We need the upper housing of a round floor-sweeping robot. Datum: body centre at floor level, front toward -y, mm.
- Lower housing: 235 diameter, joint z 13; finger notches 10.5 wide and 4 deep in its rim, at -12° and 192° from +x, to be carried on up the wall; six 2.6x8 screws from below, heads at z 12, at (±52,-95), (±110,-2), (±54,94).
- Four more posts take 2.2 screws from above, seat z 15, at (±38.5,-2), (-1.5,31), (57.5,31).
- Lift-out bin: 149x71, z 18.1 to 53.5, centred (0,12). Spring latches at y 28 reach x ±79.9, barb tops z 44.8; fingers must pinch them.
- Nozzle 66x12 at y -3, its 5.8 boss at (0,14) and the air port's land, 50.6x13.6 at (28,37.7), meet the bin from below.
- Cover: rests at z 53.8; skirt 233.2 diameter outside, 230.8 inside, down to z 46.8; clips 3 wide at (±78,-68), (±76,72).
- Button: 11 diameter, flange 13.2, at (0,56).
- Rear wall: fan outlet 38 wide, z 15 to 22.9; charging plug grip 10.6x8.5 at z 37.9.
- Cell's foam pad: (-44,63,33.3).
- Fan motor's end: (22,77,49.1).
- A hand presses 100 N on top.
- 200,000 yearly.

The bin needs a bay that keeps hands and dirt out of the works. I mould that tub into the housing instead of adding a piece. ABS by injection gives a clean outside and tough screw posts.

The outer wall is 1.2 mm, the deck and the tub 1 mm. The tub has 2.5° of draft, which lets it off a deep core and leads the bin home. Its floor is screwed down at four points, so the deck's middle is also tied to the base.

A finger dish opens beside each latch. The dish's floor, 1.2 thick with its underside at z 45, is the keeper, and the barb reaches 1 mm under it. The slots that make room for the latches cut through the tub's end walls. Left open, each would be a window 11.8 mm wide and 29 mm high, where dirt or a child's finger gets into the works. So a 1 mm hood closes each slot from behind and below, from the tub's floor up to the keeper. Above z 40.5 its inside steps out to x ±80.3 to clear the barb, and a lifter in the tub's core forms that step.

Eight slots of 3.4 x 7.6 mm let out the air. They and the 12 x 9.2 mm plug opening lie in the rear wall, so one slide in the tool forms them all. Posts hang from the deck to the six screws, ribbed to the wall and cored from above against sink marks. Tapered sockets in the deck take the cover's clips.

The model, in CadQuery:

```python
"""Shell."""

import math
import cadquery as cq

WALL = 1.2
DRAFT = 1
RIB_DRAFT = 0.5
LEAD_IN = 0.3
CENTRE = ((0, 0),)
SIDES = (-1, 1)
SCREW_L = 8
SMALL_SCREW_D = 2.2
PILOT_D = 2.1
BOSS_D = 5.8
BODY_R = 117.5
HEIGHT = 55
BASE_T = 1.3
SEAM_Z = 13  # base meets shell
RIM_SCREWS = [(s * x, y) for x, y in ((52, -95), (110, -2), (54, 94)) for s in SIDES]
WELL_Z = 12
POST_Z = WELL_Z + BASE_T  # the shell's posts stand here
NOTCH_ANGLES = (-12, 192)
SHELL_T, DECK_T, SHELL_DRAFT = 1.2, 1, 1.5
LEDGE_Z = 46.5  # the step that the cover's skirt stands over
DECK_Z = HEIGHT - WALL
CEILING_Z = DECK_Z - DECK_T
WAIST_R = BODY_R - (LEDGE_Z - SEAM_Z) * math.tan(math.radians(SHELL_DRAFT))
NECK_R, SHOULDER = 114.2, 2.4
POST_CORE_D = 4.1
CLIPS = [(s * x, y) for x, y in ((78, -68), (76, 72)) for s in SIDES]  # the cover's flat split clips snap through sockets in the deck, and let go at about 18 N in all
CLIP_W = 3
CLIP_THROAT = 3.2
CLIP_Z = DECK_Z - 7
GROOVE_W, GROOVE_DEPTH = 10, 4  # finger grooves, at their upper end
VENTS, VENT_W, VENT_H, VENT_PITCH = 8, 3.4, 7.6, 4.6
USB_OPENING = (12, 9.2)  # the grip of a USB micro-B plug, 10.6 x 8.5 at most, passes through the wall
MOUTH_Y = -3
MOUTH_L = 66
MOUTH_W = 12
MOUTH_BOW = 2
WING_SCREWS = [(s * 38.5, MOUTH_Y + MOUTH_BOW / 2) for s in SIDES]
NOZZLE_SCREW_AT = (0, 14)
MOTOR_L = 25
MOTOR_BOSS_D = 6.1
FAN_AT = (22, 77)
DUCT_Z, SCROLL_TOP_Z = 13.8, 22.9
SCROLL_FLOOR_Z, FAN_MOTOR_Z = DUCT_Z + WALL, SCROLL_TOP_Z + WALL
PORT_AT = (28, 37.7)
PORT_L = 44
PORT_W = 7
GASKET_T, GASKET_W, SQUEEZE = 3, 3, 0.9
BIN_AT = (0, 12)
BIN_L = 144
BIN_W = 68
BIN_CORNER = 10
BAY_T, BAY_DRAFT, BAY_Z = 1, 2.5, SCROLL_FLOOR_Z
BAY_FLOOR_Z = BAY_Z + BAY_T
SPRUES, SPRUE_D = [(-26, 9), (40, -14)], 3  # the shell is gated behind and before the mouth; the sprues' stubs stay under the bay
BAY_SCREWS = [(PORT_AT[0] + s * 29.5, 31) for s in SIDES]
BIN_Z = BAY_FLOOR_Z + GASKET_T - SQUEEZE
SEATS = [(s * 52, -14) for s in SIDES]
CATCH_OUT = 1.2
BIN_LID_L, BIN_LID_W = BIN_L + 2 * (CATCH_OUT + 0.15 + WALL), BIN_W + 2 * (0.15 + WALL)
BAY_L, BAY_W = BIN_LID_L + 2.1, BIN_LID_W + 1.1
LATCH_Y = 28
LATCH_W = 10
LATCH_X = 78.7
KEEPER_Z = 45
BARB_X, BARB_Z = 80.3, 40.5  # above this height the hoods step out so far, to clear the latches' barbs
DISH_L, DISH_W, DISH_Z = 16, 17, KEEPER_Z + WALL  # a finger dish beside each latch; its floor is the keeper
CELL_AT = (-44, 63)
CELL_Z = 21.2
CELL_D = 18.6
PAD_L, PAD_W, PAD_T, PAD_SQUEEZE = 16, 8, 4, 1.2  # one foam pad lies on the cell; a second, at its end, takes up lengths of 68 to 70.5
PAD_Z = CELL_Z + CELL_D / 2 - PAD_SQUEEZE
BOARD_AT, BOARD_Z, BOARD_T = (0, 82), 35, 1.6
BOARD_TOP_Z = BOARD_Z + BOARD_T
SWITCH_AT, USB_AT = (0, -26), (0, 29.3)  # on the board; the switch is only 15 behind the rear axles, so that a finger doesn't tip the robot
USB_H = 2.6
BUTTON_AT = (BOARD_AT[0] + SWITCH_AT[0], BOARD_AT[1] + SWITCH_AT[1])
BUTTON_D = 11


def rect(length, width, places=CENTRE, corner=0.0):
    outline = cq.Sketch().push(places).rect(length, width).reset()
    return outline.vertices().fillet(corner).reset() if corner else outline


def radial(r0, r1, width, angles, corner=0.0):
    """Rectangles that point outward from the middle, from one radius to another."""
    places = [cq.Location((0, 0, 0), (0, 0, 1), a) * cq.Location(((r0 + r1) / 2, 0, 0)) for a in angles]
    return rect(r1 - r0, width, places, corner)


def mouth(grow=0.0):
    """The suction mouth: straight behind, bowed in front, with round ends."""
    half, back, front = MOUTH_L / 2, MOUTH_Y + MOUTH_W / 2, MOUTH_Y - MOUTH_W / 2
    outline = (
        cq.Workplane()
        .moveTo(-half, front + MOUTH_BOW)
        .threePointArc((0, front), (half, front + MOUTH_BOW))
        .lineTo(half, back)
        .lineTo(-half, back)
        .close()
    )
    face = cq.Face.makeFromWires(outline.val())
    wire = face.fillet2D(MOUTH_W / 3 + 0.5, face.Vertices()).outerWire()
    if grow:
        wire = wire.offset2D(grow)[0]
    return cq.Sketch().face(wire)


def port(grow=0.0):
    return rect(PORT_L + 2 * grow, PORT_W + 2 * grow, [PORT_AT], 2 + grow)


def bay_plan(grow=0.0):
    return rect(BAY_L + 2 * grow, BAY_W + 2 * grow, [BIN_AT], BIN_CORNER + 2 + grow)


def dishes(grow=0.0):
    """The two finger dishes, open toward the bay."""
    return rect(DISH_L + 4 + 2 * grow, DISH_W + 2 * grow, [(s * (BAY_L / 2 + DISH_L / 2 - 2), LATCH_Y) for s in SIDES], 2 + grow)


def clip_sockets(grow=0.0):
    return rect(CLIP_W + 1 + 2 * grow, CLIP_THROAT + 2 * grow, CLIPS, 0.3 + grow)


def prism(outline, z0, z1, taper=DRAFT):
    """The outline at z0, drawn to z1; it narrows that way by the taper."""
    return cq.Workplane("XY", origin=(0, 0, z0)).placeSketch(outline).extrude(z1 - z0, taper=taper)


def turned(profile, places=CENTRE):
    """A profile of (r, z) corners, revolved about z."""
    solid = cq.Workplane("XZ").polyline(profile).close().revolve(360, (0, 0, 0), (0, 1, 0)).val()
    return cq.Workplane().pushPoints(places).eachpoint(lambda loc: solid.moved(loc))


def peg(d, z0, z1, places=CENTRE, taper=DRAFT):
    """A round boss or cored hole, d across at z0; it narrows toward z1 by the taper."""
    return turned([(0, z0), (d / 2, z0), (d / 2 - abs(z1 - z0) * math.tan(math.radians(taper)), z1), (0, z1)], places)


def bore(d, z0, z1, places=CENTRE, lead=LEAD_IN, taper=0.0):
    """A hole from its chamfered mouth at z0 to z1."""
    end_r = d / 2 - abs(z1 - z0) * math.tan(math.radians(taper))
    return turned([(0, z0), (d / 2 + lead, z0), (d / 2, z0 + math.copysign(lead, z1 - z0)), (end_r, z1), (0, z1)], places)


def shell_room():
    """The hollow of the shell, round its posts, ribs, grooves and the bin's bay."""
    inner_r, under_ledge = NECK_R - SHELL_T, LEDGE_Z - SHELL_T
    room = (
        turned([(0, SEAM_Z), (BODY_R - SHELL_T, SEAM_Z), (WAIST_R - SHELL_T, under_ledge), (inner_r, under_ledge), (inner_r - 0.1, CEILING_Z - SHOULDER + 0.7), (inner_r - SHOULDER + 0.6, CEILING_Z), (0, CEILING_Z)])
        .edges(cq.selectors.RadiusNthSelector(-2))  # the corner under the ledge
        .fillet(0.5)
        .cut(prism(radial(BODY_R - GROOVE_DEPTH - SHELL_T, BODY_R + 5, GROOVE_W + 2 * SHELL_T, NOTCH_ANGLES, 2.5), DECK_Z, SEAM_Z - 1, SHELL_DRAFT))
        .cut(turned([(0, POST_Z), (BOSS_D / 2 - 0.2, POST_Z), (BOSS_D / 2 + 0.3, CEILING_Z), (0, CEILING_Z)], RIM_SCREWS))
    )
    for x, y in RIM_SCREWS:
        r, angle = math.hypot(x, y), math.degrees(math.atan2(y, x))
        room = room.cut(prism(radial(r, BODY_R + 1, WALL + 0.3, [angle]), CEILING_Z, SEAM_Z + 6, RIB_DRAFT))
        if inner_r - r < BOSS_D / 2 + 1.5:
            room = room.cut(prism(radial(r, BODY_R + 1, BOSS_D - 0.4, [angle]), CEILING_Z, under_ledge))
    return (
        room.cut(prism(bay_plan(BAY_T), DECK_Z, BAY_Z, BAY_DRAFT))
        .cut(prism(dishes(BAY_T), DECK_Z, KEEPER_Z, BAY_DRAFT))
        .cut(latch_slots(BAY_T))  # hoods that close the latches' slots from behind and below
        .cut(prism(clip_sockets(DECK_T), CLIP_Z, CEILING_Z, -BAY_DRAFT))
        .cut(prism(rect(PAD_L + 2, PAD_W + 2, [CELL_AT], 2), CEILING_Z, PAD_Z + PAD_T))
        .cut(peg(MOTOR_BOSS_D + 3, CEILING_Z, FAN_MOTOR_Z + MOTOR_L + 0.1, [FAN_AT]))
        .union(peg(MOTOR_BOSS_D + 0.6, FAN_MOTOR_Z + MOTOR_L + 0.1, CEILING_Z, [FAN_AT]))
    )


def rear_openings():
    """Exhaust slots and the charging socket's opening."""
    vent_z = (SCROLL_FLOOR_Z + SCROLL_TOP_Z) / 2
    vents = rect(VENT_W, VENT_H, [((i - (VENTS - 1) / 2) * VENT_PITCH, vent_z) for i in range(VENTS)], 0.6)
    socket = rect(*USB_OPENING, [(USB_AT[0], BOARD_TOP_Z + USB_H / 2)], 1.2)
    return cq.Workplane("XZ", origin=(0, BODY_R + 2, 0)).placeSketch(vents, socket).extrude(7)


def latch_slots(grow=0.0):
    """Room for the bin's latches in the ends of the bay, out to the keepers' edges, and for their barbs under the keepers."""
    slots = prism(rect(8 + 2 * grow, LATCH_W + 1.8 + 2 * grow, [(s * (LATCH_X + 0.15 - 4), LATCH_Y) for s in SIDES]), DISH_Z, BAY_FLOOR_Z - grow, RIB_DRAFT)
    barbs = prism(rect(8 + 2 * grow, LATCH_W + 1.2 + 2 * grow, [(s * (BARB_X - 4), LATCH_Y) for s in SIDES]), KEEPER_Z + grow, BARB_Z - grow, RIB_DRAFT)
    return slots.union(barbs)


shell = (
    turned([(0, SEAM_Z), (BODY_R, SEAM_Z), (WAIST_R, LEDGE_Z), (NECK_R, LEDGE_Z), (NECK_R - 0.1, DECK_Z - SHOULDER), (NECK_R - 0.1 - SHOULDER, DECK_Z), (0, DECK_Z)])
    .cut(shell_room())
    .cut(prism(radial(BODY_R - GROOVE_DEPTH, BODY_R + 5, GROOVE_W, NOTCH_ANGLES, 1.5), DECK_Z, SEAM_Z - 1, SHELL_DRAFT))
    # Posts, cored from above
    .cut(bore(PILOT_D, POST_Z, POST_Z + SCREW_L + 1, RIM_SCREWS, taper=RIB_DRAFT))
    .cut(peg(POST_CORE_D, DECK_Z, POST_Z + SCREW_L + 1, RIM_SCREWS))
    # Sockets of the cover's clips, and the hollow over the cell's pad
    .cut(prism(clip_sockets(), CLIP_Z, DECK_Z, -BAY_DRAFT))
    .cut(prism(rect(PAD_L + 2 - 2 * DECK_T, PAD_W + 2 - 2 * DECK_T, [CELL_AT], 1), DECK_Z, PAD_Z + PAD_T + WALL))
    # Bin bay, with seats at the front, and openings for nozzle, port and screws
    .cut(prism(bay_plan(), DECK_Z, BAY_FLOOR_Z, BAY_DRAFT))
    .cut(prism(dishes(), DECK_Z, DISH_Z, BAY_DRAFT))
    .cut(latch_slots())
    .union(prism(rect(BAY_T, 8, SEATS), BAY_FLOOR_Z, BIN_Z))
    .union(peg(SPRUE_D + 0.2, BAY_Z, SEAM_Z, SPRUES, 3))
    .cut(prism(mouth(0.1), BAY_Z, BAY_FLOOR_Z, 0))
    .cut(prism(port(GASKET_W + 0.6), BAY_Z, BAY_FLOOR_Z, 0))
    .cut(peg(BOSS_D + 0.6, BAY_Z, BAY_FLOOR_Z, [NOZZLE_SCREW_AT], 0))
    .cut(peg(SMALL_SCREW_D + 0.4, BAY_Z, BAY_FLOOR_Z, [*WING_SCREWS, *BAY_SCREWS], 0))
    # Button, exhaust and charging socket
    .cut(bore(BUTTON_D + 0.4, CEILING_Z, DECK_Z, [BUTTON_AT]))
    .cut(rear_openings())
)

result = shell
```
